The robot's back has an opening of 236 x 108 mm with 9 mm corners, and this panel closes it flush. Behind it lies the battery, so the panel comes off at every battery change.

Positions are from the opening's centre. It is screwed to two steel strips, tapped M4 at (±106, ±34), whose faces lie 5 mm below the outer surface. It carries four fittings with M16 barrels, at 37 above centre and ±35 and ±75 sideways: a main switch, a brake release lever and two ultrasonic sensors. Their threads are 12 mm long.

It also carries two charging strips, 80 long, at 7 above and 23 below centre. Each is held by M3 screws at ±28 through brass sleeves, 6 mm outside and 5.5 long. Charging current reaches 15 A at 24 V. The electronics inside need air. Cleaning is with a wet cloth, and the yearly number is 1,000.

Two bare charging strips sit on this panel, so it has to insulate. A flat plate is enough, and I laser cut it from 5 mm acetal with no tool to pay for. Five millimetres brings it flush on its steel strips and leaves 7 mm of the M16 threads for their nuts.

It measures 234 x 106 with 8 mm corners, which gives 1 mm all round in the opening. The four fittings get 16.2 mm holes. The strips' screws pass through 6.3 mm holes that clear the 6 mm sleeves. The sleeves are half a millimetre longer than the plate is thick, so those screws clamp metal only and plastic creep can't loosen a live joint.

The fixing holes are 6 mm for M4, which lets the plastic move with heat. Two fields of sixteen 6 mm holes let air through, about 900 mm² in all, placed to the left and right below the fittings.

CAD program (OpenSCAD, mm):

```openscad
// Service panel, seen from outside: its centre is the origin, y points up and the outer face lies on z = 0.
// SERVICE_Z, CONTACT_Z and FITTING_Z are heights from the floor; the panel's centre is at SERVICE_Z.

$fn = 96;
eps = 0.01;

SIDES = [1, -1];  // right, left
CORNERS = [[1, -1], [-1, -1], [1, 1], [-1, 1]];  // lower right, lower left, upper right, upper left
SKIRT_SLACK = 6;  // screw holes with room for heat
SERVICE = [234, 106, 8];  // width, height, corner radius
SERVICE_T = 5;
SERVICE_Z = 143;
SERVICE_SCREW = [106, 34];
CONTACT_Z = 135;
CONTACT_PITCH = 30;
CONTACT_SCREW_X = 28;
CONTACT_HOLE = 6.3;
FITTING_Z = 180;
BUTTON_X = 75;
SONAR_X = 35;
BARREL_HOLE = 16.2;
VENT_D = 6;
VENT_PITCH = 12;
VENT_X = 70;
VENT_COUNT = [4, 4];

module four(x, y, y0 = 0) {
    for (c = CORNERS)
        translate([c[0] * x, y0 + c[1] * y]) children();
}

module pair(x, y) {
    for (s = SIDES)
        translate([s * x, y]) children();
}

module grid(pitch, count) {
    for (i = [0 : count[0] - 1], j = [0 : count[1] - 1])
        translate([(i - (count[0] - 1) / 2) * pitch, (j - (count[1] - 1) / 2) * pitch]) children();
}

module rounded_rectangle(width, height, r) {
    offset(r = r) square([width - 2 * r, height - 2 * r], center = true);
}

module panel() {
    translate([0, 0, -SERVICE_T])
        linear_extrude(height = SERVICE_T)
            difference() {
                rounded_rectangle(SERVICE[0], SERVICE[1], SERVICE[2]);
                for (x = [BUTTON_X, SONAR_X])
                    pair(x, FITTING_Z - SERVICE_Z) circle(d = BARREL_HOLE);
                four(SERVICE_SCREW[0], SERVICE_SCREW[1]) circle(d = SKIRT_SLACK);
                four(CONTACT_SCREW_X, CONTACT_PITCH / 2, CONTACT_Z - SERVICE_Z) circle(d = CONTACT_HOLE);
                pair(VENT_X, CONTACT_Z - SERVICE_Z)
                    grid(VENT_PITCH, VENT_COUNT) circle(d = VENT_D);
            }
}

panel();
```
